Housing of an air gripper: it holds the cylinder, guides two jaws and bolts to a robot. Datum: cylinder axis, z = 0 at the lower face, jaws sliding along y; mm.
- Robot plate at z = 50: M5 screws on a 35 square, 4 mm dowel at (−12, 19.5); a pressed 4×8 pin blanks a second dowel hole at (12, −19.5); 3.2 mm index hole, 6 deep, at (−19, −12).
- Piston for a 32 bore, lowest at z = 23.7, stroke 7. Its 8 mm rod has an 8×12×3 lip seal and a 15.04×6 bush.
- Plug: 34.9×1.4 flange seated at z = 44.6, 32.9×4.2 spigot with O-ring; 37×1.2 retaining ring above.
- Jaw pair: 17.12 wide, top at z = 13.46.
- Cover below: M4 at (±15.25, ±17), 3 mm pins at (−15.25, ±7).
- Side +x: 6 mm switches at y = ±6.15; M3.5 clamp screws at y = ±12.5, z = 31; at z = 6.75 a 12×12.5 target, 7.5 deep, slides ±2.02 about y = 0, carried by a 4 mm pin from the jaw, at y = 2.75 in mid-stroke.
- Back: two M5 air fittings.
- 8 bar; 1,000 yearly.

One block has to be pressure vessel, slide and mounting. Aluminium 6061-T6 keeps it light, and 1,000 a year suits milling from bar. Hard anodising gives the slot and bore a wearing skin; the bore is polished last.

The slot is 17.2 × 13.5 mm, leaving 0.04 mm at each jaw face, with flared lower edges that gather the jaws at assembly. Above the 32 mm bore a 33 mm step takes the plug's O-ring. Its 20° cones let both seals slide in uncut.

The rod seal's pocket is open toward the slot, because a stiff lip seal can't be pushed straight into a closed groove; the bush then closes it. Each port feeds through a 1.5 mm drilling. The lower one meets a trough 1.8 mm deep in the bore floor, so air gets under a piston that rests there.

Switch seats are 0.5 mm deep. Beside the clamp holes the wall to the bore is only 0.9 mm.

CAD program (CadQuery, mm):

```python
"""Body. Origin on the bore axis, in the face that takes the cover."""

import math
import cadquery as cq

M3_5 = (3.5, 0.6, 2.9)
M4 = (4, 0.7, 3.3)
M5 = (5, 0.8, 4.2)
DRILL_POINT = 140
TAP_LEAD, TAP_ROOM = 2.5, 1.5  # pitches: unfinished thread at the tip of a tap, and drilled hole under it
LEAD_ANGLE, LEAD = 20, 0.5  # cones that a seal is pushed over: from the axis, and their rise a side
LEAD_SLOPE = math.tan(math.radians(LEAD_ANGLE))
LEAD_L = LEAD / LEAD_SLOPE
EDGE = 0.3  # broken edges and lead-ins
MOUTH = 0.2  # chamfer of tapped and reamed holes
PIN_TIGHT = 0.02  # holes for pressed pins are reamed so much under size
BODY_W, BODY_D, BODY_H, BODY_R = 43.5, 46.5, 50, 0.5
MOUNT_PITCH, MOUNT_THREAD, MOUNT_DRILL = 35, 10, 12.5  # M5 to the host plate
LOCATOR_D, LOCATOR_AT, LOCATOR_DEEP = 4, (12, -19.5), 8.2  # for ISO 2338 dowels, one open (H7) and one blanked
INDEX_D, INDEX_AT, INDEX_DEEP = 3.2, (-19, -12), 6  # depth
SLOT_W, SLOT_H = 17.2, 13.5
SLOT_LEAD = 0.6  # gathers the jaws as the body is lowered over them
BORE, STROKE = 32, 7
RECESS_D, PLUG_SUNK = 35, 4
RING_OD = 37
RING_GROOVE_W = 1.4
STEP_D, STEP_H = BORE + 2 * LEAD, 5.3  # takes the plug's seal and the upper port, which the piston's seal passes unsqueezed
PLUG_T = 5.6
PLUG_FLANGE_T = 1.4
PISTON_LAND = 1
PISTON_HUB_H = 1.5
PISTON_GROOVE_W = 2.6
GUIDE_GROOVE_W = 2.6
BUSH_D = 15
ROD_SEAL_D = 12
ROD_POCKET_H = 3.2
ROD_LIP_D = 10
ROD_LIP_T = 0.8
TROUGH_ID, TROUGH_OD, TROUGH_DEEP = 15, 31.4, 1.8  # spreads the closing air under the piston
PORT_X, PORT_STUD = (7.5, -10), 3.6  # M5 ports, and their length of full thread
ORIFICE_D, ORIFICE_DEEP = 1.5, 12.5
PORT_THREAD = PORT_STUD + TAP_LEAD * M5[1]
PORT_DRILL = PORT_THREAD + TAP_ROOM * M5[1]
PLUG_SEAT = BODY_H - PLUG_SUNK - PLUG_FLANGE_T
PLUG_SPIGOT_H = PLUG_T - PLUG_FLANGE_T
STEP_FLOOR = PLUG_SEAT - STEP_H
PISTON_T = 3 * PISTON_LAND + PISTON_GROOVE_W + GUIDE_GROOVE_W
PISTON_H = PISTON_T + PISTON_HUB_H
BORE_FLOOR = PLUG_SEAT - PLUG_SPIGOT_H - STROKE - PISTON_H
BUSH_SEAT = BORE_FLOOR - ROD_LIP_T - ROD_POCKET_H
PORTS = [(PORT_X[0], STEP_FLOOR + ORIFICE_D / 2 + 0.1), (PORT_X[1], BORE_FLOOR - TROUGH_DEEP / 2)]  # x, z: opens, closes
COVER_SCREW_PITCH, COVER_THREAD, COVER_DRILL = (30.5, 34), 10, 12
DOWEL_D = 3
DOWEL_DEEP = 6
DOWEL_PITCH = 14
DOWELS = [(-COVER_SCREW_PITCH[0] / 2, side * DOWEL_PITCH / 2) for side in (-1, 1)]
SEAT_PITCH, SEAT_W, SEAT_DEEP = 12.3, 6.3, 0.5  # for 6 x 6 x 30 inductive switches that sense sideways, 3 from the tip
CLAMP_PITCH, CLAMP_DOWN = 25, 19
CLAMP_STUD = 6.6
CLAMP_THREAD = CLAMP_STUD + TAP_LEAD * M3_5[1]
CLAMP_DRILL = CLAMP_THREAD + TAP_ROOM * M3_5[1]
WINDOW_W, WINDOW_DEEP, WINDOW_R = 17.2, 8.8, 2.2  # depth
PIN_OFF = 2.75
TARGET_Z = SLOT_H / 2  # above the body's underside
PIN_SLOT_W, PIN_SLOT_L = 4.6, 9.2


def point_height(d):
    return d / 2 / math.tan(math.radians(DRILL_POINT / 2))


def turned(outline):
    """The solid of an outline of (radius, z) about the z axis."""
    return cq.Workplane("XZ").polyline(outline).close().revolve(360, (0, 0, 0), (0, 1, 0))


def tapped(thread, length, drilled):
    """The room of a blind tapped hole under z = 0."""
    r, core = thread[0] / 2, thread[2] / 2
    return turned([(0, 0), (r + MOUTH, 0), (r, -MOUTH), (r, -length), (core, -length), (core, -drilled), (0, -drilled - point_height(2 * core))])


def reamed(d, length):
    """The room of a blind dowel hole under z = 0; its pilot goes 1 deeper."""
    return tapped((d, 0, round(d) - 0.2), length, length + 1)


def placed(tool, points):
    """The tool at each point of a workplane."""
    return points.eachpoint(lambda loc: tool.val().moved(loc), True)


top = cq.Workplane("XY", origin=(0, 0, BODY_H))
underside = cq.Workplane(cq.Plane((0, 0, 0), (1, 0, 0), (0, 0, -1)))
right = cq.Workplane("YZ", origin=(BODY_W / 2, 0, 0))
back = cq.Workplane(cq.Plane((0, BODY_D / 2, 0), (-1, 0, 0), (0, 1, 0)))
ring, trough, lip = BODY_H - PLUG_SUNK, BORE_FLOOR - TROUGH_DEEP, BORE_FLOOR - ROD_LIP_T
cylinder = turned([
    (0, BODY_H), (RECESS_D / 2 + EDGE, BODY_H), (RECESS_D / 2, BODY_H - EDGE),
    (RECESS_D / 2, ring + RING_GROOVE_W), (RING_OD / 2, ring + RING_GROOVE_W), (RING_OD / 2, ring), (RECESS_D / 2, ring),
    (RECESS_D / 2, PLUG_SEAT), (STEP_D / 2 + LEAD, PLUG_SEAT), (STEP_D / 2, PLUG_SEAT - LEAD_L),
    (STEP_D / 2, STEP_FLOOR), (BORE / 2, STEP_FLOOR - LEAD_L), (BORE / 2, BORE_FLOOR),
    (TROUGH_OD / 2, BORE_FLOOR), (TROUGH_OD / 2, trough), (TROUGH_ID / 2, trough), (TROUGH_ID / 2, BORE_FLOOR), (0, BORE_FLOOR)])
rod_way = turned([
    (0, BORE_FLOOR), (ROD_LIP_D / 2 + EDGE, BORE_FLOOR), (ROD_LIP_D / 2, BORE_FLOOR - EDGE), (ROD_LIP_D / 2, lip),
    (ROD_SEAL_D / 2, lip), (ROD_SEAL_D / 2, BUSH_SEAT + LEAD_L), (ROD_SEAL_D / 2 + LEAD, BUSH_SEAT),
    (BUSH_D / 2, BUSH_SEAT), (BUSH_D / 2, SLOT_H + EDGE), (BUSH_D / 2 + EDGE, SLOT_H), (0, SLOT_H)])

body = (
    cq.Workplane("XY")
    .box(BODY_W, BODY_D, BODY_H, centered=(True, True, False))
    .edges("|Z").fillet(BODY_R)
    .faces(">Z").edges().chamfer(EDGE)
)
# Jaw slot and cylinder
body = (
    body.cut(cq.Workplane("XY").box(SLOT_W, BODY_D, SLOT_H, centered=(True, True, False)))
    .edges()
    .filter(lambda e: abs(e.Center().y) > BODY_D / 2 - EDGE and abs(e.Center().x) < SLOT_W / 2 + EDGE and 0 < e.Center().z < SLOT_H + EDGE)
    .chamfer(EDGE)
)
slot_lead = (
    cq.Workplane("XZ")
    .polyline([(-SLOT_W / 2 - SLOT_LEAD, 0), (SLOT_W / 2 + SLOT_LEAD, 0), (SLOT_W / 2, SLOT_LEAD), (-SLOT_W / 2, SLOT_LEAD)])
    .close()
    .extrude(BODY_D / 2, both=True)
)
body = body.cut(slot_lead).cut(cylinder).cut(rod_way)
# Mounting face
body = (
    body.cut(placed(tapped(M5, MOUNT_THREAD, MOUNT_DRILL), top.rarray(MOUNT_PITCH, MOUNT_PITCH, 2, 2)))
    .cut(placed(reamed(LOCATOR_D - PIN_TIGHT, LOCATOR_DEEP), top.pushPoints([LOCATOR_AT])))
    .cut(placed(reamed(LOCATOR_D, LOCATOR_DEEP), top.pushPoints([(-LOCATOR_AT[0], -LOCATOR_AT[1])])))
    .cut(placed(
        turned([(0, 0), (INDEX_D / 2, 0), (INDEX_D / 2, -INDEX_DEEP), (0, -INDEX_DEEP - point_height(INDEX_D))]),
        top.pushPoints([INDEX_AT])))
)
# Cover screws and dowels
body = (
    body.cut(placed(tapped(M4, COVER_THREAD, COVER_DRILL), underside.rarray(*COVER_SCREW_PITCH, 2, 2)))
    .cut(placed(reamed(DOWEL_D - PIN_TIGHT, DOWEL_DEEP), underside.pushPoints(DOWELS)))
)
# Air ports
ports = back.pushPoints([(-x, z) for x, z in PORTS])
body = (
    body.cut(placed(tapped(M5, PORT_THREAD, PORT_DRILL), ports))
    .cut(ports.circle(ORIFICE_D / 2).extrude(-ORIFICE_DEEP))
)
# Switch seats, target window, pin slot and clamp holes
body = (
    body.cut(right.pushPoints([(side * SEAT_PITCH / 2, BODY_H / 2) for side in (-1, 1)]).rect(SEAT_W, BODY_H).extrude(-SEAT_DEEP))
    .cut(right.rect(WINDOW_W, 2 * SLOT_H).extrude(-WINDOW_DEEP).edges("|X").fillet(WINDOW_R))
    .cut(right.pushPoints([(PIN_OFF, TARGET_Z)]).slot2D(PIN_SLOT_L, PIN_SLOT_W).extrude(-BODY_W / 2))
    .cut(placed(
        tapped(M3_5, CLAMP_THREAD, CLAMP_DRILL),
        right.pushPoints([(side * CLAMP_PITCH / 2, BODY_H - CLAMP_DOWN) for side in (-1, 1)])))
)

result = body
```
